A toy robot's thigh needs a second bar beside it, so that the two keep the body upright while the leg swings ±18°. One bar per leg makes 200,000 a year, the same for left and right.

Take the bar's middle plane and its upper pivot as datum. At the top it turns on a 5 mm steel rod, at the bottom on a 4 mm steel pin 47 mm lower. Between the boot's bosses at the lower end there are 6.4 mm, centred on the middle plane.

The rod is pushed in from the body's side when the thigh is already closed and nobody can see the pivot. It enters through a curved slot 9.2 mm wide in the thigh's wall, whose outer face is 16.5 mm from the middle plane.

The bar is pulled or pushed with up to 27 N. Play in the pivots shows directly as a nodding head, so keep it small. Grease at assembly only.

Small play without reamed holes calls for a slippery plastic that moulds true, so the link is acetal. Both eyes are only 0.12 mm larger than their steel.

The blind assembly shapes the upper end. A sleeve 8.8 mm across grows from the eye to the thigh's outer face and rides in the slot. Its mouth opens to over 7 mm, so it catches the 5 mm rod and leads it to the eye. Only the 6 mm at the middle plane fit closely. The rest of the bore is wider and does not bind.

The shank is 6 × 6 mm, which leaves 0.2 mm to the boss on each side. Solid, it would cool slowly and sink, so both faces are recessed to an H. That leaves about 25 mm², and 27 N makes about 1 MPa. Length accuracy matters here more than strength.

A two-plate mould is enough, with the sleeve standing along the draw.

CAD program (CadQuery, mm):

```python
"""Leg link. With the thigh, it makes the parallelogram that keeps the sole flat. Its sleeve rides in the thigh's slot and funnels the anchor rod in"""

import cadquery as cq

DRAFT = 1.0
SNUG = 0.12
THIGH = 47
ROD_D = 5
KNEE_PIN = (4, 16)
LEG_LINK = 6
LEG_LINK_T = 6
LINK_SLEEVE_D = 8.8
THIGH_HALF = 16.5

KNEE = (0, -THIGH)

half, eye, mouth = LEG_LINK_T / 2, (ROD_D + SNUG) / 2, THIGH_HALF

link = cq.Workplane("YZ").center(0, -THIGH / 2).rect(LEG_LINK, THIGH).extrude(half, both=True, taper=DRAFT)
for spot, d in (((0, 0), ROD_D), (KNEE, KNEE_PIN[0])):
    link = link.union(cq.Workplane("YZ").center(*spot).circle((d + 4.4) / 2).extrude(half, both=True, taper=DRAFT))

# an H section
pocket = (
    cq.Workplane("YZ", origin=(1.1, 0, (4.6 - THIGH - 5.2) / 2))
    .placeSketch(cq.Sketch().rect(LEG_LINK - 3.2, THIGH - 4.6 - 5.2).vertices().fillet(1))
    .extrude(half + 1 - 1.1, taper=-DRAFT)
)
link = link.cut(pocket).cut(pocket.mirror("YZ"))

sleeve = cq.Workplane("YZ", origin=(half, 0, 0)).circle(LINK_SLEEVE_D / 2).extrude(mouth - half, taper=DRAFT)
bore = (
    cq.Workplane("XY")
    .polyline([(-half - 1, 0), (-half - 1, eye), (half, eye), (mouth - 2.5, eye + 0.15), (mouth + 0.1, eye + 1.1), (mouth + 0.1, 0)])
    .close()
    .revolve(360, (0, 0, 0), (1, 0, 0))
)
knee_hole = cq.Workplane("YZ").center(*KNEE).circle((KNEE_PIN[0] + SNUG) / 2).extrude(half + 1, both=True)

result = link.union(sleeve).cut(bore).cut(knee_hole)
```
